- Closes a drone's electronics box and carries the flight controller and a hood.
- Datum: aircraft centre, nose toward -y.
- Box, outside: x = ±77 from y = -83 to -14, narrowing to ±59 from y = -2 to 76.
- M3 screws into the box at (±73, -79), (±73, -18), (±55, 72); into posts outside it at (±32.5, -87), (±67.2, 15.7).
- Hood, M3 from above, at (±41.5, -73), (±41.5, 44). Nothing can be held from below once the lid is on.
- Four rubber dampers, 6 mm holes in 2 mm sheet, at (±24, -52), (±24, 12).
- Keyed plugs pass up from the box under the hood, behind y = 20.
- Live boards and plugs close below; showers above.
- 30 a year.

With live plugs close underneath, I want a lid that can't short them. Phenolic laminate insulates, costs little and is routed flat from sheet. The dampers fix 2 mm.

The outline follows the box and overhangs its walls by at least 2 mm, so water drips off outside the joint. It bulges forward to y = -92 for the front posts and out to the sides for the other two.

The ten holes for box and posts are 3.4 mm. The hood's four are 4.2 mm and take nuts pressed in from below, because no hand gets under the lid later and a thread cut in 2 mm of laminate would not last.

A window 58 x 20 mm, centred at y = 31, lets the looms up. It lies behind the dampers and under the hood, so rain doesn't reach it, and its corners are rounded by 4 mm.

The part in CadQuery (millimetres):

```python
"""Box lid."""

import math
import cadquery as cq

ARMS = {"left": 150, "right": 30}
M3_CLEAR = 3.4
CLINCH_HOLE = 4.2
PLATE_T = 2
PLATE_CORNER = 4
CLAMP_STATIONS = (26, 66)
CLAMP_BOLT = 20
LID_PLAN = [(36, -92), (44, -85), (79, -85), (79, -12), (72, 20), (61, 26), (61, 66), (64, 79)]
LID_SCREWS = [(s * x, y) for x, y in ((73, -79), (73, -18), (55, 72)) for s in (-1, 1)]
LID_WINDOW, LID_WINDOW_Y = (58, 20), 31
FRONT_POSTS = [(-32.5, -87), (32.5, -87)]
HOOD_SCREWS = [(s * 41.5, y) for y in (-73, 44) for s in (-1, 1)]
DECK_Y = -20
DAMPERS, DAMPER_HOLE = [(x, y) for x in (-24, 24) for y in (-32, 32)], 6


def on_arm(angle, along, side=0):
    """The place in plan that lies so far along an arm and so far to its left."""
    c, s = math.cos(math.radians(angle)), math.sin(math.radians(angle))
    return (along * c - side * s, along * s + side * c)


def both_sides(half):
    """A closed outline from its +x half."""
    return [*half, *[(-x, y) for x, y in reversed(half)]]


PILLARS = [on_arm(ARMS["left"], CLAMP_STATIONS[1], CLAMP_BOLT), on_arm(ARMS["right"], CLAMP_STATIONS[1], -CLAMP_BOLT)]
LID_HOLES = [*LID_SCREWS, *FRONT_POSTS, *PILLARS]
DECK_POSTS = [(x, DECK_Y + y) for x, y in DAMPERS]

window = (
    cq.Workplane("XY")
    .center(0, LID_WINDOW_Y)
    .rect(*LID_WINDOW)
    .extrude(PLATE_T)
    .edges("|Z")
    .fillet(PLATE_CORNER)
)

lid = (
    cq.Workplane("XY")
    .polyline(both_sides(LID_PLAN))
    .close()
    .extrude(PLATE_T)
    .edges("|Z")
    .fillet(PLATE_CORNER)
    .faces(">Z")
    .workplane(origin=(0, 0, PLATE_T))
    .pushPoints(LID_HOLES)
    .hole(M3_CLEAR)
    .pushPoints(HOOD_SCREWS)
    .hole(CLINCH_HOLE)
    .pushPoints(DECK_POSTS)
    .hole(DAMPER_HOLE)
    .cut(window)
)

result = lid
```
